Under the steel table of a bag sealer, one piece must hold a microswitch, anchor a return spring and back a rubber stop. Distances are forward of the cross shaft's axis and down from the table's underside.

The switch lies against a vertical plane over a 0.5 mm film. Its M3 screws are at 83.6 forward, 30.3 down and at 61.4 forward, 40.6 down, and it must adjust about 2 mm up or down. The spring's 1.4 mm wire hooks on 46.8 forward and 51.7 down, 1 mm behind the switch's plane, and pulls towards the shaft with up to 60 N. The stop is 10 mm across and 3 mm thick, centred 60.6 forward and 8.7 mm to the switch's side of the plane; its lower face is 4.9 down, and it is pushed up with 130 N. A floor lies 59.9 down, and the table's side wall is 54 mm from the plane. 2,000 are needed a year.

All three jobs fit on one L of 1.9 mm DC01, laser cut with a single bend, spot welded to the table and powder coated with it.

The flange, 48 mm wide, lies flat against the table. The rubber stop sticks to its underside, so the 130 N goes straight up into the table and doesn't bend the bracket.

The web hangs 57 mm down and is 51 mm long. The spring hooks through its thickness and pulls in its plane, where it is stiff: 60 N x 51.7 mm over 1.9 x 51²/6 mm³ is about 4 MPa. The 4 mm hook hole keeps 3 mm of metal to the edge.

The switch screws pass through upright slots, 7.5 x 3.4 mm. They let the assembler set the switching point, which would otherwise carry the scatter of every bend and weld between the jaw and the switch. The free corners are rounded to 2 mm.

CAD program (FreeCAD, mm):

```python
"""Switch bracket, placed as under the table.

X runs from the switch's plane towards the switch. Y runs backward, with the
shaft's axis at Y = 39. Z runs up from the bench, with the table's underside
at Z = 80.79.
"""

import math

import FreeCAD as App
import Part
from FreeCAD import Vector

HEIGHT = 82
SHEET = 1.21
UNDERSIDE = HEIGHT - SHEET
PIVOT_Z, OPENING = 62, 16
M3_CLEAR = 3.4
STRIKER_T = 3.42
CRANK_Y = 17
CRANK_Z = 28
HOOK_HOLE = 4
BRACKET_T = 1.9
BRACKET_R = 2
SWITCH_HOLES = ((-11.1, 5.15), (11.1, -5.15))
SWITCH_Y, SWITCH_Z, SWITCH_SLOT = -33.5, 45.3, 7.5
BRACKET_Y, BRACKET_FLANGE, BRACKET_BOTTOM, BRACKET_CORNER, HOOK_EDGE = (-55, -4), 48, 24, 2, 5
HOOK_SEAT = 1.25

SWING = math.radians(OPENING)
CRANK_HOOK_Z = (
    PIVOT_Z
    - (CRANK_Y + STRIKER_T + HOOK_SEAT) * math.sin(SWING)
    - CRANK_Z * math.cos(SWING)
)


def slot(y, z, length, width):
    """Upright slot through the bracket's web, centred on y and z."""
    r = width / 2
    h = length / 2 - r
    x = -BRACKET_T
    a, b = Vector(x, y - r, z - h), Vector(x, y - r, z + h)
    c, d = Vector(x, y + r, z + h), Vector(x, y + r, z - h)
    wire = Part.Wire([
        Part.makeLine(a, b),
        Part.Arc(b, Vector(x, y, z + h + r), c).toShape(),
        Part.makeLine(c, d),
        Part.Arc(d, Vector(x, y, z - h - r), a).toShape(),
    ])
    return Part.Face(wire).extrude(Vector(BRACKET_T, 0, 0))


z = UNDERSIDE - BRACKET_T
outer_r = BRACKET_R + BRACKET_T

y = BRACKET_Y[0]
bend = Vector(BRACKET_R, y, z - BRACKET_R)
middle = Vector(-math.sqrt(0.5), 0, math.sqrt(0.5))

points = [
    Vector(0, y, z - BRACKET_R),
    Vector(0, y, BRACKET_BOTTOM),
    Vector(-BRACKET_T, y, BRACKET_BOTTOM),
    Vector(-BRACKET_T, y, UNDERSIDE - outer_r),
    Vector(BRACKET_R, y, UNDERSIDE),
    Vector(BRACKET_FLANGE, y, UNDERSIDE),
    Vector(BRACKET_FLANGE, y, z),
    Vector(BRACKET_R, y, z),
]
profile = Part.Wire([
    Part.makeLine(points[0], points[1]),
    Part.makeLine(points[1], points[2]),
    Part.makeLine(points[2], points[3]),
    Part.Arc(points[3], bend + middle * outer_r, points[4]).toShape(),
    Part.makeLine(points[4], points[5]),
    Part.makeLine(points[5], points[6]),
    Part.makeLine(points[6], points[7]),
    Part.Arc(points[7], bend + middle * BRACKET_R, points[0]).toShape(),
])
bracket = Part.Face(profile).extrude(Vector(0, BRACKET_Y[1] - BRACKET_Y[0], 0))

# only the edges across the sheet at the free corners are as long as it is thick
corners = [e for e in bracket.Edges if abs(e.Length - BRACKET_T) < 1e-6]
bracket = bracket.makeFillet(BRACKET_CORNER, corners)

# sets the switching point
holes = [
    slot(SWITCH_Y + dy, SWITCH_Z + dz, SWITCH_SLOT, M3_CLEAR)
    for dy, dz in SWITCH_HOLES
]
holes.append(
    Part.makeCylinder(
        HOOK_HOLE / 2,
        BRACKET_T,
        Vector(-BRACKET_T, BRACKET_Y[1] - HOOK_EDGE, CRANK_HOOK_Z),
        Vector(1, 0, 0),
    )
)

result = bracket.cut(holes)
Part.show(result)
```
